Nine bladed discs sit on the steel hub of a turbomolecular pump's rotor. A nut on top clamps them, and also serves as the upper of the rotor's two balancing planes. Heights are measured from the top disc's face.

- The hub, of 420 stainless steel, has an M24 x 1 thread that ends at 9 mm. A screw head 13 mm across bears on the hub's end.
- The top disc's face runs from 26 to 44 mm diameter.
- The balancer adds M3 x 4 set screws at whatever angle the rotor needs. They must not work through to the disc.
- 36,000 rpm, in high vacuum: no pocket may trap air.
- It is tightened with an open spanner.
- Yearly need: 30.

The nut has two jobs, clamping and balancing, and both shape its underside. Only a land out to 32 mm diameter touches the disc. Outside it the face is relieved by 0.5 mm.

Twelve M3 holes lie on a 36 mm circle, every 30 degrees, so the balancer has one near any angle. Each is threaded for its top 5 mm and goes on as a 2.5 mm hole. The set screw can't pass that step, and air behind it escapes into the relief.

The land needs vents as well. For the top 3 mm of the disc's 26 mm bore, the hub has only its 24 mm thread, and an unbroken land would shut the ring between them, so that its air could only creep out along the thread. Two opposite slots, 2 mm wide and 0.5 mm deep, therefore cross the land from the thread to the relief.

The nut is 46 mm across and 8 mm high, 1 mm below the hub's end. Two flats, 41 mm apart, are cut in the upper half only; the rim below stays round.

It is turned from 420 stainless, the hub's own steel, so both threads grow alike when warm, and it needs no plating in vacuum. Thread and clamping face are cut in one chucking to keep them square. At full speed the hoop stress is at most 7,750 x 3,770² x 0.023² = 58 MPa, before the notch effect of the holes and slots.

The part in build123d (millimetres):

```python
"""Rotor nut. Clamps the discs, and is the upper balancing plane; its holes are vented to the relief under its rim"""

import math
from build123d import *

RIGHT = (1, 0, 0)
BACK = (0, 1, 0)
UP = (0, 0, 1)
HUB_THREAD = 24
ROTOR_NUT_D, ROTOR_NUT_FLATS, ROTOR_NUT_RIM, ROTOR_NUT_T = 46, 41, 4, 8
TRIM_SCREW = 3
TRIM_L = 4
TRIM_HOLES = 12
NUT_TRIM_PCD = 36
LAND_VENT = 2, 0.5  # the slots across the land: wide, deep
PITCH = {3: 0.5, 4: 0.7, 5: 0.8, 6: 1, 8: 1.25, 10: 1.5, 12: 1.75, 16: 2}
CUT = Mode.SUBTRACT
STANDING = (Align.CENTER, Align.CENTER, Align.MIN)


def aim(at, z=UP, x=None):
    """A place whose z (and x) point as given."""
    return Plane(at, x_dir=x or (BACK if abs(z[0]) > 0.01 else RIGHT), z_dir=z).location


def about(size, middle=0):
    return middle - size / 2, middle + size / 2


def circle(d, count, start=None):
    """Points on a bolt circle, straddling the axes unless start says otherwise."""
    turns = [math.radians((180 / count if start is None else start) + 360 * k / count) for k in range(count)]
    return [(d / 2 * math.cos(a), d / 2 * math.sin(a)) for a in turns]


def outline(points, plane=Plane.XZ):
    """A closed sketch through the points; a third number rounds that corner."""
    with BuildSketch(plane) as sketch:
        with BuildLine():
            Polyline(*[p[:2] for p in points], close=True)
        make_face()
        for u, v, radius in [p for p in points if len(p) == 3]:
            fillet(sketch.vertices().sort_by_distance((u, v, 0))[0], radius)
    return sketch.sketch


def turn(points, mode=Mode.ADD, arc=360):
    """Revolves a profile of (radius, z) about z."""
    revolve(outline(points), Axis.Z, arc, mode=mode)


def block(x, y, z, mode=Mode.ADD, r=0):
    """A block between the given limits; r rounds its edges along z."""
    with BuildSketch(Plane.XY.offset(z[0])) as sketch:
        with Locations((sum(x) / 2, sum(y) / 2)):
            RectangleRounded(x[1] - x[0], y[1] - y[0], r) if r else Rectangle(x[1] - x[0], y[1] - y[0])
    extrude(sketch.sketch, z[1] - z[0], mode=mode)


def rods(d, starts, way, length, mode=Mode.ADD):
    with Locations(*[aim(start, way) for start in starts]):
        Cylinder(d / 2, length, align=STANDING, mode=mode)


def drill(d, starts, way, depth):
    rods(d, starts, way, depth, CUT)


def holes(d, points, z0, z1):
    """Holes along z."""
    drill(d, [(x, y, z0) for x, y in points], UP, z1 - z0)


def tap_drill(size, pitch=None):
    return round(size - (pitch or PITCH[size]), 1)


def spanner_flats(across, d, z0, z1):
    for side in (-1, 1):
        block(about(d), sorted((side * across / 2, side * d)), (z0, z1), CUT)


land, rim, spots = NUT_TRIM_PCD / 2 - 2, ROTOR_NUT_D / 2, circle(NUT_TRIM_PCD, TRIM_HOLES)
with BuildPart() as nut:
    turn([(HUB_THREAD / 2, 0), (land, 0), (land, 0.5), (rim, 0.5), (rim, ROTOR_NUT_T), (HUB_THREAD / 2, ROTOR_NUT_T)])
    block(about(2 * land + 1), about(LAND_VENT[0]), (0, LAND_VENT[1]), CUT)  # vents the ring between the hub's thread and the top disc's bore
    spanner_flats(ROTOR_NUT_FLATS, ROTOR_NUT_D, ROTOR_NUT_RIM, ROTOR_NUT_T)
    holes(TRIM_SCREW, spots, ROTOR_NUT_T - TRIM_L - 1, ROTOR_NUT_T)
    holes(tap_drill(TRIM_SCREW), spots, 0, ROTOR_NUT_T)

result = nut.part
```
